Please design the endless belt for a stair-climbing robot's rear flipper, 20 a year. It is driven by a pulley of 30 teeth at 12.7 mm pitch (ISO 5296, H) and returns over a smooth idler. The pulley's drive gives up to 63 N m. The belt's pitch radius on the idler is 72.8 mm. The axles are 190.5 mm apart, with 3 mm of adjustment either way.

The idler has lips 26 mm apart, and the guides along the straight runs have a channel 26.2 mm wide. The guides' lips rise 4 mm from the surface under the belt's teeth and must not touch a stair edge.

At the pulley, the belt's ground face has to stand 14.4 mm outside the pitch line, level with the robot's main track. One flipper tip may press down with 500 N on a step edge and has to pull with as much grip as it can find. Expect concrete, dust and water.

Grip on a step edge needs tall lugs, and the drive needs teeth, so I mould both in one rubber belt. The loop works out at 63 teeth, or 800.1 mm, and the axle adjustment takes up the small remainder.

A width of 25.4 mm runs free between the idler's lips and in the guides. If 500 N of load gives 500 N of pull, the belt carries about 20 N for each millimetre of width. A lug hooked on an edge can pull harder, up to the drive's 63 N m on a pitch radius of 60.6 mm: 1040 N, or 41 N for each millimetre, which cord along the pitch line has to take.

There are 21 lugs, one to every third tooth, so the lug spacing is 38.1 mm and the pattern closes evenly. Each rises 11 mm from the belt's back to the required 14.4 mm. It narrows from a foot of 18 mm on the straight runs, or 22 mm round the pulley, to a 3 mm crest along curved flanks: the crest hooks an edge, and the broad foot resists folding.

The belt's back lies about 6 mm above the tooth tips, so it stands clear of the guides' 4 mm lips. The section is the same across the whole width.

CAD program (CadQuery, mm):

```python
"""Rear belt."""

import math
import cadquery as cq

PITCH, WHEEL_TEETH, TIP_TEETH = 12.7, 30, 36
WHEEL_R, TIP_R = (teeth * PITCH / math.tau for teeth in (WHEEL_TEETH, TIP_TEETH))
BELT_IN, BELT_OUT, LUG_TOP = -0.7, 3.4, 14.4  # from the cord line
TOOTH_ROOT, TOOTH_TIP, TOOTH_H = 5.6, 3.4, 2.2
REAR_LUGS = 21
FLIP_BELT_W = 25.4
FLIPPER_L = 190.5
REAR_RAISE = 39


def polar(r, angle):
    return r * math.cos(math.radians(angle)), r * math.sin(math.radians(angle))


def slope(tip_r):
    """Angle between a flipper's axis and the straight runs of its belt."""
    return math.degrees(math.asin((tip_r - WHEEL_R) / FLIPPER_L))


def loop(span, tip_r, out):
    """The outline inside a belt, out from its cord line, round a wheel at the origin and another at span."""
    a, r1, r2 = 90 + slope(tip_r), WHEEL_R + out, tip_r + out
    (x1, y1), (x2, y2) = polar(r1, a), polar(r2, a)
    return (
        cq.Workplane("XY")
        .moveTo(x1, y1)
        .threePointArc((-r1, 0), (x1, -y1))
        .lineTo(span + x2, -y2)
        .threePointArc((span + r2, 0), (span + x2, y2))
        .close()
    )


def along_belt(span, tip_r, count, first=0):
    """Even places along the cord line with Y pointing out of the belt, from first mm past the root's apex."""
    lean = slope(tip_r)
    root, run, tip = WHEEL_R * math.radians(90 - lean), span * math.cos(math.radians(lean)), tip_r * math.radians(90 + lean)
    half, places = root + run + tip, []
    for k in range(count):
        s = (first + 2 * half * k / count + half) % (2 * half) - half
        way, s = math.copysign(1, s), abs(s)
        angle = 180 - math.degrees(min(s, root) / WHEEL_R + max(s - root - run, 0) / tip_r)
        share = min(max((s - root) / run, 0), 1)
        x, y = polar(WHEEL_R + (tip_r - WHEEL_R) * share, angle)
        places.append(cq.Location((x + span * share, way * y, 0), (0, 0, 1), way * angle - 90))
    return places


def band(span, tip_r, outer=BELT_OUT, inner=BELT_IN):
    return loop(span, tip_r, outer).extrude(FLIP_BELT_W).cut(loop(span, tip_r, inner).extrude(FLIP_BELT_W))


def carcass(span, tip_r, lugs, first=0):
    tooth = (
        cq.Workplane("XY")
        .polyline([
            (-TOOTH_TIP / 2, BELT_IN - TOOTH_H),
            (TOOTH_TIP / 2, BELT_IN - TOOTH_H),
            (TOOTH_ROOT / 2 + 0.1, BELT_IN + 0.2),
            (-TOOTH_ROOT / 2 - 0.1, BELT_IN + 0.2),
        ])
        .close()
        .extrude(FLIP_BELT_W)
        .val()
    )
    teeth = (
        cq.Workplane("XY")
        .pushPoints(along_belt(span, tip_r, 3 * lugs, first))
        .eachpoint(lambda place: tooth.moved(place))
    )
    return band(span, tip_r).union(teeth)


def flipper_belt(tip_r, lugs, first):
    lug = (
        cq.Workplane("XY")
        .moveTo(-11, BELT_OUT - 1)
        .lineTo(-11, 1)
        .lineTo(11, 1)
        .lineTo(11, BELT_OUT - 1)
        .radiusArc((1.5, LUG_TOP), 17)
        .lineTo(-1.5, LUG_TOP)
        .radiusArc((-11, BELT_OUT - 1), 17)
        .close()
        .extrude(FLIP_BELT_W)
        .val()
    )
    treads = (
        cq.Workplane("XY")
        .pushPoints(along_belt(FLIPPER_L, tip_r, lugs, first))
        .eachpoint(lambda place: lug.moved(place))
    )
    return carcass(FLIPPER_L, tip_r, lugs, first).union(treads)


TOOTH_ANGLE = 360 / WHEEL_TEETH

result = flipper_belt(TIP_R, REAR_LUGS, PITCH * (-REAR_RAISE / TOOTH_ANGLE % 1))
```
